- Job: closes the service opening, 104 x 128 mm, in the roof of a drone's electronics cabin.
- It rests on eight M3 standoffs, 2 mm above the roof, at (±59, ±71), (0, ±71) and (±59, 0) from the opening's middle; the second figure is forward.
- Between roof and hatch lies a foam seal about 13 mm wide, which pushes back with roughly 40 kPa, some 270 N in all.
- A bridge crosses 24 mm ahead of the middle. It leaves a way 132 mm wide and 8 mm high over the roof, and the hatch slides in under it from behind.
- Outdoors, hosed down.
- 1,500 a year.

The hatch has to press foam evenly and pass under a low bridge, so it is a flat sheet with no rim or handle. It measures 130 x 154 mm, which leaves 1 mm at each side of the bridge's way. Its top lies 4 mm over the roof, half the height available.

The foam's 270 N is shared by eight screws, about 34 N each. Sheet of 2 mm 6061-T6 stays flat between screws that are at most 71 mm apart.

The 3.4 mm holes are smaller than the standoffs, so the sheet lands on them and the squeeze is set without a torque wrench. Hole centres lie 6 mm from the edge.

Laser cutting suits a plain outline with eight holes at this volume. Corners are rounded to 3 mm for the hands, and the sheet is tumbled and anodised.

The part in build123d (millimetres):

```python
"""Hatch."""

from build123d import *

SIDES = (1, -1)
CUT = Mode.SUBTRACT
CLEAR = {3: 3.4, 4: 4.5, 5: 5.5, 6: 6.6}  # ISO 273 clearance holes


def pair(x, y):
    return [(s * x, y) for s in SIDES]


def abreast(x, y):
    return [(x, s * y) for s in SIDES]


def corners(x, y):
    return pair(x, y) + pair(x, -y)


HATCH_SIZE = (130, 154)
HATCH_T = 2
HATCH_SCREWS = corners(59, 71) + abreast(0, 71) + pair(59, 0)
size = HATCH_SIZE
holes = HATCH_SCREWS
t = HATCH_T
d = CLEAR[3]

with BuildPart() as sheet:
    with BuildSketch():
        RectangleRounded(*size, 3)
        with Locations(*holes):
            Circle(d / 2, mode=CUT)
    extrude(amount=t)

result = sheet.part
```
